A servo opens the granule shutter of a spreader on a drone. The shutter has teeth on its rim, and needs a gear on the servo to turn it.

Datum: the lower face of the servo's output disc, z up.
- Output disc: 20 mm across, four M3 threads on a 14 mm circle.
- Shutter: 78 teeth, module 1.5, 20° pressure angle, axis 78 mm away, z from 0.25 down to −4.75. With the shutter closed, one of its teeth points at the servo's axis. Seen from above, the nearest M3 thread lies 12° clockwise of that line.
- Travel: 90° at the shutter; the servo turns 300° at most.
- Torque 0.8 N m lasting, 2.5 at stall.
- The spreader's vanes sweep past at z = −8.
- Granule dust, 0 to 45 °C.
- 20,000 a year.

The distance of 78 mm and the shutter's 78 teeth leave 26 teeth for the pinion. The ratio is 3:1, so 90° at the shutter takes 270° of the servo's 300°.

At stall the teeth carry 2.5 / 0.0195 = 128 N. Over the 4.75 mm in mesh that bends them to about 50 MPa, and to a third of that at lasting torque. PA6-GF30 holds this if the roots of the teeth are rounded, so the gear is moulded with its teeth and nothing is cut. Sharp corners there would multiply the stress and could crack a tooth at stall, so the roots have a radius of 0.35 mm. That still raises the stress about 1.8 times, to 90 MPa at stall, but moist PA6-GF30 bears about 150 MPa in bending. The tips of the shutter's teeth stay a quarter of the module, 0.375 mm, off the root, so they clear it. Each tooth is thinned by 0.2 mm for backlash, because dust gets in.

The rim is 5 mm thick, which leaves 3 mm to the vanes. Screw heads must not use that up, so the middle is recessed from below to a 3 mm web, and M3 button heads lie inside it.

The four screw holes fix how the gear sits on the servo. The teeth are turned against them so that a gap faces the shutter's tooth when it is closed.

The model, in build123d:

```python
"""Gate pinion. Its upper face, at z = 0, lies against the lower face of the servo's output disc."""

import math
from build123d import *

ADD = Mode.ADD
CUT = Mode.SUBTRACT


def polar(radius, count, start=0):
    return [(radius * math.cos(a), radius * math.sin(a)) for a in (math.radians(start + 360 * k / count) for k in range(count))]


GATE_T = 3
GEAR_MODULE = 1.5
PINION_TEETH = 26
PINION_T = 5
ROOT_R = 0.35  # less than the tip clearance, a quarter of the module
SERVO_HEADING = -123
GATE_SCREWS = polar(7, 4, 45)


def gear(teeth, heading, backlash=0.2):
    """An involute spur gear of 20 degrees, with rounded roots and a tooth on that heading."""
    pitch, pressure = GEAR_MODULE * teeth / 2, math.radians(20)
    base, root, tip = pitch * math.cos(pressure), pitch - 1.25 * GEAR_MODULE, pitch + GEAR_MODULE

    def flank(k, side):
        leans = [(r, math.acos(min(base / r, 1))) for r in (root, pitch, tip)]
        half = (math.pi * GEAR_MODULE / 2 - backlash) / 2 / pitch + math.tan(pressure) - pressure
        return [polar(r, 1, heading + 360 * k / teeth + side * math.degrees(half - math.tan(a) + a))[0] for r, a in leans]
    edges = []
    for k in range(teeth):
        rising, falling = flank(k, -1), flank(k, 1)[::-1]
        edges += [Edge.make_three_point_arc(*rising), Edge.make_line(rising[2], falling[0]), Edge.make_three_point_arc(*falling), Edge.make_line(falling[2], flank(k + 1, -1)[0])]
    face = Face(Wire(edges))
    return face.fillet_2d(ROOT_R, [v for v in face.vertices() if math.hypot(v.X, v.Y) < pitch])


def pad(sketch, z0, z1, draft=0, mode=ADD, on=Location()):
    """Extrudes a sketch from z0 to z1; it narrows by the draft on the way."""
    facing = sketch.normal_at().Z
    turn = Rot(0 if facing > 0 else 180, 0, 0)
    body = turn * extrude(turn * sketch, abs(z1 - z0), taper=draft, mode=Mode.PRIVATE).solid()
    add(on * Pos(0, 0, z0) * (body if facing * (z1 - z0) > 0 else body.mirror(Plane.XY)), mode=mode)


def posts(spots, d, z0, z1, draft=0, mode=ADD, on=Location()):
    """A pattern of round bosses or cored holes, d across at z0."""
    h, planes = abs(z1 - z0), [Plane((*p[:2], z0), x_dir=(1, 0, 0), z_dir=(0, 0, z1 - z0)) for p in spots]
    tip = d / 2 - h * math.tan(math.radians(draft))
    add([on * (Solid.make_cone(d / 2, tip, h, p) if draft else Solid.make_cylinder(tip, h, p)) for p in planes], mode=mode)


def post(d, z0, z1, draft=0, mode=ADD, on=Location()):
    posts([(0, 0)], d, z0, z1, draft, mode, on)


with BuildPart() as pinion:
    pad(gear(PINION_TEETH, SERVO_HEADING + 180 + 180 / PINION_TEETH), 0, -PINION_T)
    post(28, -PINION_T, -GATE_T, 5, CUT)
    posts(GATE_SCREWS, 3.2, 0, -GATE_T, -1, CUT)

result = pinion.part
```
